A hydraulic cylinder under the middle arm of a demolition robot hangs on one cross pin. Design the pin, 60 a year. Distances are from the arm's middle, equal on both sides.

The cylinder's eye is 61 wide and has two bronze bushes of 25 bore, from 4.5 to 29.5. The arm's fork has 25 mm bores from 32 to 58. Outside it, from 58.5 to 61.5, hang the ears of a sheet guard with 25.5 holes, and the pin keeps these on too.

The cylinder pushes with 35.3 kN and swings a few degrees. Only the bushes may turn on the pin, because a pin that works loose in the fork ruins the arm. The breaker shakes everything.

Grease is pumped in from one end, through an M8x1 nipple, and has to reach both bushes. The pin must come out on site with ordinary spanners.

The bushes wear the surface and the push bends the pin, so it is 42CrMo4: turned, induction-hardened and ground to 24.92 mm, then zinc-plated and baked straight away, because hydrogen from the plating can crack the hard skin.

Shear is low: 17,650 N on 449 mm² is 39 MPa. Bending matters more. From the middle of a bush to the middle of its fork bore is 28 mm, which gives about 330 MPa, within what this steel bears. At the grease outlet it is up to 380 if the hole faces along the push, and the hole's edge more than doubles that, to over 800 MPa: too much for a push that comes again and again. So the pin must be fitted with its outlet square to the push, where bending hardly reaches it. A punch mark on the head, made before hardening, shows the outlet's side.

A head of 40 x 5 mm holds one guard ear. The other end must lock in the fork, so its last 12 mm taper from 23.2 to 20.7 mm. A slit sleeve goes over the taper. An M10 bolt in the pin's end pushes it up through a 40 x 5 mm washer, and it spreads tight in the fork's bore. The washer also holds the other guard ear. Medium threadlocker keeps the bolt from shaking loose, and still lets a spanner undo it. The pin ends 1.5 mm short of the washer, to leave that travel. Take the bolt out and the pin can be driven back.

Grease enters at the head and runs down a 7 mm hole. It comes out through a 3 mm cross hole at the middle, between the two bushes.

CAD program (CadQuery, mm):

```python
"""Wide guard pin."""

import math
import cadquery as cq

SKIN_T = 3
ARM_T = 8
ARM_INSIDE = 39
PIN, PIN_PLAY, PIN_HEAD, PIN_FLOAT = 25, 0.08, (40, 5), 0.5
SLEEVE_LENGTH, SLEEVE_WALL, SLEEVE_DRAW = 12.5, (1, 2.3), 1.5  # a pin's expander sleeve, its thin and thick end, and the way left to draw it up
COLLAR_H = 7
EAR = SKIN_T + 1  # what a guard's ear adds to a pin, each side
ARM_HALF = ARM_INSIDE + ARM_T + COLLAR_H


def drill_point(d):
    return d / 2 / math.tan(math.radians(59))


PIN_TAP, NIPPLE_TAP, PIN_OUTLET = 18, 9, 3  # depths of the M10 and M8x1 threads, and the grease hole


def pin(d, half):
    """A headed pin for a fork that is 2 x half wide with any guard ears and their play.
    z runs from the head's underside, so the arm's middle is at z = half; grease goes in at the head and comes out in the middle.
    Its bolt drives a slit sleeve up the taper at its end, which locks it in the fork: only the bushes turn on it."""
    (head, thick), (thin, stout) = PIN_HEAD, SLEEVE_WALL
    shank, washer = d - PIN_PLAY, 2 * half + PIN_FLOAT
    neck, length = washer - SLEEVE_LENGTH - 1, washer - SLEEVE_DRAW
    taper = lambda z: d - 2 * (stout - (stout - thin) * (washer - z) / SLEEVE_LENGTH)
    # (diameter, z)
    section = [
        (8, -thick),
        (head - 2, -thick),
        (head, 1 - thick),
        (head, 0),
        (shank, 0),
        (shank, neck - 2),
        (taper(neck), neck),
        (taper(length), length),
        (10, length),
        (10, length - PIN_TAP),
        (8.5, length - PIN_TAP),
        (8.5, length - PIN_TAP - 5),
        (0, length - PIN_TAP - 5 - drill_point(8.5)),
        (0, half + 3 + drill_point(7)),
        (7, half + 3),
        (7, NIPPLE_TAP - thick),
        (8, NIPPLE_TAP - thick),
    ]
    body = (
        cq.Workplane("XZ")
        .polyline([(dia / 2, z) for dia, z in section])
        .close()
        .revolve(360, (0, 0), (0, 1))
    )
    outlet = cq.Workplane("YZ").center(0, half).circle(PIN_OUTLET / 2).extrude(d)
    return body.cut(outlet)


result = pin(PIN, ARM_HALF + 2 * EAR)
```
